- Front half of the housing of a pole-mounted wire-tying head. With the rear half it passes up to 35 N·m to the pole. Outdoors, drizzle; 1,000 a year.
- X across, Y along the pole, Z forward from the parting plane.
- Rear half's outline: (-48.5, 0), (-41.5, -129), (-33.5, -138), (36.5, -156), (40, -24), (37, 0). A 1.5 mm lip stands inside its long sides.
- M3 button screws clamp it on plates at Z 4.5: (-34, -7), (23.5, -7); at Z 12: (8, -44.5), (-31.5, -72); on the rear half at Z 0: (-31.5, -125), (29, -138.3).
- Spool 78 across at (0, -178); its 90 mm cap seats at Z 27.
- Jaws leave at Y 0: X -45 to 32.5, up to Z 4.5, with a middle ridge to Z 11.5.
- Wire inlet, 8 mm, at X -25.3, Z 8.1, through the end wall.
- Pole sleeve, bore 30.5, starts at Y -226; a metal neck, 24 wide, up to Z 11, leaves it. Above Z 11 the sleeve's first 4.3 mm are empty.
- Sensor ribbon near (-23, -42) rises to Z 29. Motors need air.

At 1,000 a year a two-plate mould pays, and glass-filled nylon gives a light, tough box. Walls are 2.4 mm.

The face lies at Z 27, level with the cap's seat, so its inside is at 24.6. The sensor ribbon needs 29, so a small pad rises to Z 33 over it instead of the whole face.

Each screw sits in an 8 mm well with its seat at Z 14.5, and a boss runs down to the plate or rear half that it clamps on. The drum is open at the front for the spool.

The openings for jaws, inlet and neck all start at the parting plane, so no slides are needed. Their sides lean 4° for the mould halves to shut on without rubbing. A 12 mm tab reaches 4 mm under the pole sleeve and holds the tail down without a screw.

Corners behind the face have a radius of only 0.8 to limit sink. Three oval slots let air to the motors.

The part in build123d (millimetres):

```python
"""Front shell."""

import functools
import math
from build123d import *

def tan(degrees):
    return math.tan(math.radians(degrees))


WALL = 2.4
PLAN = [(-48.5, 0), (-41.5, -129), (-33.5, -138), (36.5, -156), (40, -24), (37, 0)]
FRONT_DEPTH, FRONT_DRAFT = 27, 2
FRONT_BEVELS = [(0, 17, 6), (3, 9.5, 6), (5, 18, 6)]  # side of the plan, run, drop
CREASE_R = 1
INSIDE_R, FACE_R, RIB_R = WALL / 2, WALL / 3, WALL / 4  # corners between walls, those behind the face, where more would sink, and roots of ribs and bosses
SHUT_OFF = 4  # the lean of a window's sides
PAD_AT, PAD_SIZE, PAD_TOP, PAD_DRAFT = (-22, -40.5), (20, 35), 33, 12
PANEL_SIZE, RECESS = (14.5, 27), 0.4
LABEL_AT, LABEL_SIZE = (7, -69), (31, 86)
VENT_AT, VENT_SIZE, VENT_PITCH = (7, -120), (2.6, 9), 5.3
NICK_Y, NICK_W = -4, 1.4
NOSE_WELLS, PLATE_WELLS, TAIL_WELLS = [(-34, -7), (23.5, -7)], [(8, -44.5), (-31.5, -72)], [(-31.5, -125), (29, -138.3)]
WELL_D, WELL_SEAT, WELL_WALL = 8, 14.5, 1.6
WELL_BOSS = 6.6
SPOOL_Y, DRUM_R = -178, 45
NECK_Y, NECK_R, FLARE_Y, FLARE_SIZE = -226, 18.5, -208, (32.8, 20)
GUSSET_W, GUSSET_ANGLE = 5, 25
TAB_W, TAB_L, NECK_PLAY = 12, 4, 0.3  # the front shell's tab lies under the socket's mouth
TONGUE_H = 1.5
TONGUE_Y = (-121, -13)
M3_CLEAR = 3.4
SLEEVE_BORE = 30.5
SPIGOT_FLAT = 11
SPINE_HALF = 12
CORE, CHEEK_T = 3, 1.5  # half the gap between the cheeks
FACE = CORE + CHEEK_T
RIDGE_FOOT = 9.3
RIDGE_H = 7
ROOT_RIGHT = 32.5
CURL_BACK = [(-45, 0), (-53.5, 51), (-52, 55)]
WIRE_X = -25.3
WIRE_Z = 1
TUBE_Y = -47
TUBE_RUNS = (38, 19.6, 16)
TUBE_BEND = 15
TUBE_R = 30
INLET_D = 8
INLET_L = 9
POST_Z = 8
TOP_PLATE_T = 4
TOP_Z = POST_Z + TOP_PLATE_T
ALONG = Rot(-90, 0, 0)
FOOT = (Align.CENTER, Align.CENTER, Align.MIN)


def pin(places, z0, z1, d, draft=0, mode=Mode.ADD):
    """Round posts or holes from z0 to z1, d across at z0 and narrowing by the draft."""
    low, end = min(z0, z1), d / 2 - abs(z1 - z0) * tan(draft)
    with Locations(*[(x, y, low) for x, y in places]):
        if draft:
            Cone(*((d / 2, end) if z0 < z1 else (end, d / 2)), abs(z1 - z0), align=FOOT, mode=mode)
        else:
            Cylinder(d / 2, abs(z1 - z0), align=FOOT, mode=mode)


def rounded(room, r, mouth=0):
    """A room in a moulding with its corners rounded, but for those round its open side at that level."""
    with BuildPart() as hollow:
        add(room)
        fillet([e for e in hollow.edges() if abs(e.center().Z - mouth) > 0.01], r)
    return hollow.part


def furnished(room, r, bosses, tips=0):
    """A room less the bosses and ribs that stand in it down to that level, with their roots and its own corners rounded."""
    with BuildPart() as rest:
        add(room)
        add(bosses, mode=Mode.SUBTRACT)
        fillet([e for e in rest.edges(Select.NEW) if e.center().Z > tips + 0.01], RIB_R)
        add(rounded(room, r), mode=Mode.INTERSECT)
    return rest.part


def window(x, half, y0, y1, high):
    """A notch in a wall, open to the parting; half is its half width at the top. The mould's halves shut on its leaning sides and ends."""
    with BuildPart() as notch:
        with BuildSketch(), Locations((x, (y0 + y1) / 2)):
            Rectangle(2 * (half + high * tan(SHUT_OFF)), y1 - y0)
        extrude(amount=high, taper=SHUT_OFF)
    return notch.part


def drum(r, draft, depth):
    """A cone on the spool's axis, of radius r at the parting."""
    with BuildPart() as cone:
        pin([(0, SPOOL_Y)], 0, depth, 2 * r, draft)
    return cone.part


def housing(depth, draft, bevels, inset=0):
    """One half of the flat housing, above its parting."""
    with BuildPart() as body:
        with BuildSketch():
            Polygon(*PLAN, align=None)
            if inset:
                offset(amount=-inset, kind=Kind.INTERSECTION)
        extrude(amount=depth - inset, taper=draft)
        for side, run, drop in bevels:
            a, b = Vector(PLAN[side]), Vector(PLAN[(side + 1) % len(PLAN)])
            normal = (b - a).normalized().rotate(Axis.Z, -90) * drop + Vector(0, 0, run)
            split(bisect_by=Plane(a + Vector(0, 0, depth - drop), z_dir=normal).offset(-inset), keep=Keep.BOTTOM)
        if not inset:
            fillet([e for e in body.edges() if e.center().Z > 0.1], CREASE_R)
    return body.part


def neck(inset=0):
    """Half of the flare between drum and socket."""
    with BuildPart() as flare:
        with BuildSketch(Plane.XZ.offset(0.5 - NECK_Y - inset)):
            Ellipse(NECK_R - inset / 2, NECK_R - inset)
        with BuildSketch(Plane.XZ.offset(-FLARE_Y)):
            Ellipse(FLARE_SIZE[0] - 1.6 * inset, FLARE_SIZE[1] - inset)
        loft()
        split(bisect_by=Plane((0, NECK_Y + inset, 0), z_dir=(0, 1, -tan(1))))
        if inset:
            fillet(flare.faces().sort_by(Axis.Y)[0].edges(), INSIDE_R)
        split(bisect_by=Plane.XY)
    return flare.part


def gusset():
    """The rib between the drum and the front of the neck."""
    with BuildPart() as rib:
        add(web((0, NECK_Y + 0.5), (0, NECK_Y + 5), NECK_R - 2, FRONT_DEPTH - 1, GUSSET_W))
        split(bisect_by=Plane((0, NECK_Y + 0.6, NECK_R), z_dir=(0, 1, -tan(GUSSET_ANGLE))))
    return rib.part


def neck_tab():
    with BuildPart() as tab:
        add(web((0, NECK_Y - TAB_L), (0, NECK_Y + 1), 0, NECK_R, TAB_W))
        add(Pos(0, NECK_Y) * ALONG * Cylinder(SLEEVE_BORE / 2 - 0.05, 4 * TAB_L, mode=Mode.PRIVATE), mode=Mode.INTERSECT)
    return tab.part


def jaw_opening():
    """Half of the opening through which the jaws leave the housing."""
    left, right, ridge, high = CURL_BACK[0][0] - 0.2, ROOT_RIGHT + 0.3, RIDGE_FOOT + 2.6, FACE + 0.2
    lean = high * tan(SHUT_OFF)
    with BuildPart() as opening:
        with BuildSketch(Plane.XZ.offset(-1)):
            Polygon((left - lean, 0), (right + lean, 0), (right, high), (ridge, high), (ridge - 5, FACE + RIDGE_H + 0.3),
                    (5 - ridge, FACE + RIDGE_H + 0.3), (-ridge, high), (left, high), align=None)
        extrude(amount=WALL + 2)
        split(bisect_by=Plane((0, 0.8, 0), z_dir=(0, -1, -tan(SHUT_OFF))))
    return opening.part


def web(a, b, z0, z1, thick=2):
    """A drafted rib between two points, thickest at z0."""
    a, b = Vector(a), Vector(b)
    with BuildPart() as rib:
        with BuildSketch(Plane((a + b) / 2 + Vector(0, 0, z0), x_dir=b - a, z_dir=(0, 0, z1 - z0))):
            Rectangle((b - a).length, thick)
        extrude(amount=abs(z1 - z0), taper=0.6)
    return rib.part


def pad(inset=0):
    foot = FRONT_DEPTH - 5
    spread = 2 * (PAD_TOP - foot) * tan(PAD_DRAFT) - 2 * inset
    with BuildPart() as raised:
        for z, more in ((foot, spread), (PAD_TOP - inset, 2 * inset * (tan(PAD_DRAFT) - 1))):
            with BuildSketch(Plane.XY.offset(z)), Locations(PAD_AT):
                RectangleRounded(PAD_SIZE[0] + more, PAD_SIZE[1] + more, 3 + more / 2)
        loft()
        fillet(raised.edges().group_by(Axis.Z)[-1], FACE_R if inset else CREASE_R)
    return raised.part


WELLS = [(NOSE_WELLS, FACE), (PLATE_WELLS, TOP_Z), (TAIL_WELLS, 0)]  # and the level that each boss stands on
TUBE_RISE = 2 * TUBE_R * (1 - math.cos(math.radians(TUBE_BEND))) + TUBE_RUNS[1] * math.sin(math.radians(TUBE_BEND))
TUBE_END = TUBE_Y - TUBE_RUNS[0] - TUBE_RUNS[2] - 2 * TUBE_R * math.sin(math.radians(TUBE_BEND)) - TUBE_RUNS[1] * math.cos(math.radians(TUBE_BEND))
INLET_Z = WIRE_Z + TUBE_RISE


@functools.cache
def front_skin():
    """The front shell's outside: housing, pad, drum and neck, with recesses, slots and screw wells."""
    with BuildPart() as skin:
        add([housing(FRONT_DEPTH, FRONT_DRAFT, FRONT_BEVELS), pad(), neck(), gusset(), neck_tab()])
        pin([(0, SPOOL_Y)], 0, FRONT_DEPTH, 2 * DRUM_R, 1)
        for at, size, z in ((PAD_AT, PANEL_SIZE, PAD_TOP), (LABEL_AT, LABEL_SIZE, FRONT_DEPTH)):
            with BuildSketch(Plane.XY.offset(z)), Locations(at):
                RectangleRounded(*size, 1)
            extrude(amount=-RECESS, mode=Mode.SUBTRACT)
        with BuildSketch(Plane.XY.offset(FRONT_DEPTH)), Locations(VENT_AT), GridLocations(VENT_PITCH, 0, 3, 1):
            Ellipse(VENT_SIZE[0] / 2, VENT_SIZE[1] / 2)
        extrude(amount=-WALL, mode=Mode.SUBTRACT)
        add(web((PLAN[5][0] - 0.9, NICK_Y), (PLAN[4][0], NICK_Y), FRONT_DEPTH, 6, NICK_W + 0.3), mode=Mode.SUBTRACT)
        for places, foot in WELLS:
            pin(places, FRONT_DEPTH, WELL_SEAT, WELL_D, 1, Mode.SUBTRACT)
            pin(places, WELL_SEAT, foot, M3_CLEAR + 0.3, 0.6, Mode.SUBTRACT)
    return skin.part


@functools.cache
def front_room():
    """The room inside the front shell, less its bosses and ribs."""
    with BuildPart() as rebate:
        add(housing(FRONT_DEPTH, FRONT_DRAFT, [], WALL / 2 - 0.05))
        with Locations((0, sum(TONGUE_Y) / 2, 0)):
            Box(100, TONGUE_Y[1] - TONGUE_Y[0] + 1, 2 * TONGUE_H + 0.4, mode=Mode.INTERSECT)
    with BuildPart() as chamber:
        add(housing(FRONT_DEPTH, FRONT_DRAFT, FRONT_BEVELS, WALL))
        add(drum(DRUM_R - 0.6, -0.6, FRONT_DEPTH), mode=Mode.SUBTRACT)
    with BuildPart() as bosses:
        pin(NOSE_WELLS + PLATE_WELLS + TAIL_WELLS, TOP_Z, FRONT_DEPTH, WELL_D + 2 * WELL_WALL - 0.4, -1)
    with BuildPart() as feet:
        for places, foot in ((NOSE_WELLS, FACE), (TAIL_WELLS, 0)):
            pin(places, foot, TOP_Z, WELL_BOSS, -1)
            pin(places, TOP_Z, WELL_SEAT, WELL_D + WELL_WALL)
        fillet(feet.edges().filter_by_position(Axis.Z, TOP_Z - 0.1, TOP_Z + 0.1).filter_by(lambda e: e.radius < WELL_D / 2), RIB_R)
    with BuildPart() as room:
        add([furnished(chamber.part, FACE_R, bosses.part, TOP_Z), rebate.part, pad(WALL)])
        add(feet.part, mode=Mode.SUBTRACT)
        for x, y in NOSE_WELLS:
            add(web((x, y + 2.5), (x, 0), TOP_Z + 1, FACE + 0.2, 3), mode=Mode.SUBTRACT)
        x, y = TAIL_WELLS[1]
        add(web((x - 1.5, y - 2.1), (x - 3.2, y - 4.5), TOP_Z + 1, 0, 3), mode=Mode.SUBTRACT)
        add(web((x + 4.5, y), (x + 7.5, y), FRONT_DEPTH, TOP_Z, 5), mode=Mode.SUBTRACT)
        add([drum(DRUM_R - WALL, 1, FRONT_DEPTH), neck(WALL), jaw_opening(), window(0, SPINE_HALF + NECK_PLAY, NECK_Y - 2 * TAB_L, NECK_Y + 2 * TAB_L, SPIGOT_FLAT + NECK_PLAY)])
        add(window(WIRE_X, INLET_D / 2 + 0.1, TUBE_END - 2 * INLET_L, TUBE_END + 3, INLET_Z + INLET_D / 2 + 0.1))  # the wire's, through the housing's end and the drum
    return room.part


with BuildPart() as shell:
    add(front_skin())
    add(front_room(), mode=Mode.SUBTRACT)

result = shell.part
```
